We need the piece that joins a robot's shoulder reducer to its upper arm. Datum: shoulder axis, distances outward from the reducer's output face; angles from rearward through up, with the arm upright.

- Output: 38 mm across, 14 mm centring recess 2.5 deep, six M4 threads on a 27 mm circle from 0°, 3 mm dowel at 90°.
- Arm plate: inner face at 18.5, 14 mm centring bore, the same screws.
- A 6 mm stop pin at radius 24, 40.5°, reaches back to 4.1 and meets fixed lugs that end at 8.
- The turret wall ends at 10.5; its opening is 55 mm.
- A sensor tip at radius 19, distance 4.5, reads a 3×2 magnet at 255°.
- A fixed 2.6 mm cable crosses at radius 21, at 273° when the arm is at zero. The arm swings −80 to +90°.

Torque 10 N m, 14 at peak. 200 a year.

Reducer and arm must be coaxial, so I turn the hub from 6061-T6 with a 13.95 mm pilot at each end, then mill the slot and drill. The neck is 34 mm across. That leaves 2 mm to the sensor and 1.2 mm of metal outside the M4 clearance holes.

Past the turret wall it widens to a rim 60 mm across and 7 mm thick, which backs the arm plate and grips the stop pin. At 14 N m the pin sees 14 / 0.024 = 580 N. The lugs bear about 5.5 mm from the rim, which bends the pin to some 150 MPa, easy for hardened steel.

The cable stands still while the arm turns, so the rim has a half-round slot at radius 21, 6.5 mm wide. Six screws at a modest 2 kN each hold 0.15 × 6 × 2,000 × 0.0135 = 24 N m by friction. The dowel sets the angle. An 8 mm bore runs right through.

The model, in build123d:

```python
"""Shoulder hub. Joins reducer and arm; its slot turns past the cable, which stands still.
The shoulder axis is y, outward; the reducer's output face is at y = 32.5. With the arm upright, x points to the rear and z up."""

import math
from collections import namedtuple
from build123d import *

Turned = namedtuple("Turned", "axis start outside inside")  # steps: (diameter, where it ends)
Thread = namedtuple("Thread", "pitch core clear head")  # head: of the countersunk screw
Wave = namedtuple("Wave", "flange flange_l nose nose_l proud output cup pilot circle screws output_circle size")  # proud: the output, of the nose


def polar(r, angle, centre=(0, 0)):
    return (centre[0] + r * math.cos(math.radians(angle)), centre[1] + r * math.sin(math.radians(angle)))


def ring(count, d, start=0, centre=(0, 0)):
    return [polar(d / 2, start + 360 * k / count, centre) for k in range(count)]


LEAN = 10.5
THREADS = {2: Thread(0.4, 1.6, 2.4, 4.5), 2.5: Thread(0.45, 2.05, 2.9, 5.6), 3: Thread(0.5, 2.5, 3.4, 6.7), 4: Thread(0.7, 3.3, 4.5, 9)}
EDGE = 0.4  # lead-in on seats, pilots and turned edges
PILOT_PLAY = 0.05
PIN_PRESS = 0.02
DOWEL_D = 3
MAGNET_T = 2
BOND_HOLE = 3.1
SHOULDER_WAVE = Wave(62, 22, 49.5, 26, 0.5, 38, 43, 14, 56, 8, 27, 4)  # the flat housed unit of size 17
BRACKET_Y = 28
SHOULDER_WAVE_Y = BRACKET_Y - SHOULDER_WAVE.flange_l
SHOULDER_OUT_Y = SHOULDER_WAVE_Y + SHOULDER_WAVE.nose_l + SHOULDER_WAVE.proud
ARM_Y = 51
HUB_NECK_D = 34
HUB_RIM_D = 60
HUB_RIM_Y = 44
SHOULDER_HUB = Turned("y", SHOULDER_OUT_Y - 2, [(SHOULDER_WAVE.pilot - PILOT_PLAY, SHOULDER_OUT_Y), (HUB_NECK_D, HUB_RIM_Y), (HUB_RIM_D, ARM_Y),
                                                (SHOULDER_WAVE.pilot - PILOT_PLAY, ARM_Y + 3)], [(8, ARM_Y + 3)])
SHOULDER_SCREWS, SHOULDER_DOWEL = ring(6, SHOULDER_WAVE.output_circle), [polar(SHOULDER_WAVE.output_circle / 2, 90)]
SHOULDER_PIN_D = 6
SHOULDER_PIN_R = 24
SHOULDER_PIN_AT = 30
SHOULDER_PIN = [polar(SHOULDER_PIN_R, SHOULDER_PIN_AT + LEAN)]
SHOULDER_HOME_Y = 37
SHOULDER_MAGNET_AT = 255
CABLE_SLOT_R, CABLE_SLOT_W, CABLE_SLOT = 21, 6.5, (180, 180)  # start and sweep
ARM_FOOT_R = 32
ARM_REAR_R = 750
ARM_REAR_AT = -3.7
ARM_REAR_CENTRE = polar(ARM_FOOT_R - ARM_REAR_R, ARM_REAR_AT)
CUT = Mode.SUBTRACT
HANG = (Align.CENTER, Align.CENTER, Align.MAX)
WAYS = {"+x": (1, 0, 0), "-x": (-1, 0, 0), "+y": (0, 1, 0), "-y": (0, -1, 0), "+z": (0, 0, 1), "-z": (0, 0, -1)}


def side(y):
    """Sketch in x, z; extrudes toward -y."""
    return Plane.XZ.offset(-y)


def spots(way, points, at):
    """Places on a face that looks along way: their z points out of it, as a screw's head does."""
    place = {"x": lambda u, v: (at, u, v), "y": lambda u, v: (u, at, v), "z": lambda u, v: (u, v, at)}[way[1]]
    return [Plane(place(*p), x_dir=WAYS["+y" if way[1] == "x" else "+x"], z_dir=WAYS[way]).location for p in points]


def spoke(axis, angle, r, at, centre=(0, 0)):
    """A place that looks out from a pitch axis (y) or from the forearm's (x)."""
    point, way = polar(r, angle, centre), polar(1, angle)
    if axis == "x":
        return Plane((at, *point), x_dir=WAYS["+x"], z_dir=(0, *way)).location
    return Plane((point[0], at, point[1]), x_dir=WAYS["+y"], z_dir=(way[0], 0, way[1])).location


def drill(places, d, depth, mode=CUT):
    with Locations(*places):
        Cylinder(d / 2, depth, align=HANG, mode=mode)


def arc_slot(r, start, sweep, width, centre=(0, 0)):
    with BuildLine(mode=Mode.PRIVATE) as path:
        CenterArc(centre, r, start, sweep)
    SlotArc(path.wire(), width)


def turned_outline(shape):
    """Half the section of a turned piece as (radius, height), up the outside and down the bore, edges broken."""
    def flank(steps):
        ends = [shape.start, *(end for _, end in steps)]
        return [(d / 2, h) for (d, end), begin in zip(steps, ends) for h in (begin, end)]
    sharp, broken = [Vector(*p) for p in flank(shape.outside) + flank(shape.inside)[::-1]], []
    for before, here, after in zip(sharp[-1:] + sharp[:-1], sharp, sharp[1:] + sharp[:1]):
        come, go = here - before, after - here
        size = min(EDGE, 0.4 * come.length, 0.4 * go.length)
        broken += [here - come.normalized() * size, here + go.normalized() * size] if come.cross(go).Z > 0 and here.X > 0 else [here]
    return [(p.X, p.Y) for p in broken]


def spin(outline, axis="z"):
    """Revolves (radius, height) points."""
    way = WAYS["+" + axis]
    across = WAYS["+y" if axis == "x" else "+x"]
    with BuildSketch(Plane((0, 0, 0), x_dir=across, z_dir=Vector(across).cross(Vector(way)))) as section:
        Polygon(*outline, align=None)
    revolve(section.sketch, Axis((0, 0, 0), way))


def turn(shape):
    spin(turned_outline(shape), shape.axis)


SHOULDER_MAGNET = spoke("y", SHOULDER_MAGNET_AT, HUB_NECK_D / 2, SHOULDER_HOME_Y)


def flank(centre, r, v):
    """The point of an arm's flank at height v."""
    return (centre[0] - math.copysign(math.sqrt(r * r - (v - centre[1]) ** 2), centre[0] if centre is ARM_REAR_CENTRE else -1), v)


with BuildPart() as hub:
    turn(SHOULDER_HUB)
    drill(spots("+y", SHOULDER_SCREWS, ARM_Y), THREADS[4].clear, ARM_Y - SHOULDER_OUT_Y)
    drill(spots("+y", SHOULDER_DOWEL, ARM_Y), DOWEL_D - PIN_PRESS, ARM_Y - SHOULDER_OUT_Y)
    drill(spots("+y", SHOULDER_PIN, ARM_Y), SHOULDER_PIN_D - PIN_PRESS, ARM_Y - HUB_RIM_Y)
    drill([SHOULDER_MAGNET], BOND_HOLE, MAGNET_T)
    with BuildSketch(side(ARM_Y)):
        arc_slot(CABLE_SLOT_R, *CABLE_SLOT, CABLE_SLOT_W)
    extrude(amount=ARM_Y - HUB_RIM_Y, mode=CUT)

result = hub.part
```
